The last elbow of a water cannon needs a threaded end to which the nozzle screws. The elbow is stainless, 76.1 mm outside with a 3 mm wall. The nozzle has a 2.5 inch NH female thread (78 mm, 7.5 threads an inch) and a flat seal, 66 to 78 mm in diameter, which must meet the sealing end 34.5 mm from the elbow. The nozzle's thread covers 13.5 to about 27 mm from the elbow. Water flows at 40 L/s and is tested at 12 bar; the jet pushes back with 1,600 N. The waterway beyond is 65 mm. Nozzles get changed on the fireground, wet and gritty. One goes into each of 100 cannons a year.

At the elbow the nipple copies the pipe, 76.1 mm outside and 70.1 mm inside, for a plain butt weld. Over the first 6 mm the bore tapers to 65 mm, so the water meets no step on its way into the nozzle.

The thread and its blunt start take up 21 mm, from 13.5 mm to the sealing end, and engage the nozzle's whole thread. A 6 mm relief behind it gives the threading tool room to run out. With only a 2 mm bevel, the thread would start with a thin first turn that burrs and crosses easily in wet grit. So it has the blunt start usual on fire hose threads: the first turn, 3.4 mm along the part, is milled off along the helix to just below the root, 2.4 mm deep, so that the thread begins at its full section. That still leaves thread to 31 mm from the elbow, past the end of the nozzle's. The sealing end's edge is bevelled by 0.5 mm, to spare the seal, which keeps a face 3.1 mm wide. The wall at the relief and the blunt start is 4.1 mm, between 73.3 and 65 mm; only the weld end is thinner, with the pipe's 3 mm. At 12 bar the end force on 78 mm is 5,700 N, just 8 MPa over the weld end. Flowing water pulls on the joint with less than that.

304 matches the elbow for welding. The part is turned from hollow bar, which saves boring out a solid one, then threaded, milled for the blunt start and parted off.

The model, in build123d:

```python
"""Outlet nipple."""

from build123d import *

PIPE_D = 76.1
PIPE_WALL = 3
BORE = 65
ELBOW_R = 63.5
NH_HOSE = (78, 3.387)
OUTLET_TOP = 98


def outline(points, plane=Plane.XY, corner=fillet):
    """A closed sketch; a third number rounds (or bevels) that corner."""
    area = sum(a[0] * b[1] - a[1] * b[0] for a, b in zip(points, [*points[1:], points[0]]))
    with BuildSketch(plane) as sketch:
        Polygon(*[p[:2] for p in points][:: 1 if area > 0 else -1], align=None)
        for p in points:
            if len(p) > 2 and p[2]:
                corner(sketch.vertices().sort_by_distance((p[0], p[1], 0))[0], p[2])
    return sketch.sketch


def half(points):
    """Half section (radius, height, chamfer) of a round piece."""
    return outline(points, Plane.XZ, chamfer)


HOSE_THREAD_L, HOSE_RELIEF = 21, 6
size = NH_HOSE
length = OUTLET_TOP - ELBOW_R

root, start = size[0] / 2 - 0.7 * size[1], length - HOSE_THREAD_L
blunt = length - size[1]  # the thread is drawn plain; its first turn is milled off along the helix, for a blunt start
with BuildPart() as part:
    revolve(half([(PIPE_D / 2 - PIPE_WALL, 0), (PIPE_D / 2, 0), (PIPE_D / 2, start - HOSE_RELIEF), (root, start - HOSE_RELIEF), (root, start), (size[0] / 2, start),
                  (size[0] / 2, blunt), (root, blunt), (root, length, 0.5), (BORE / 2, length), (BORE / 2, 6)]))

result = part.part
```
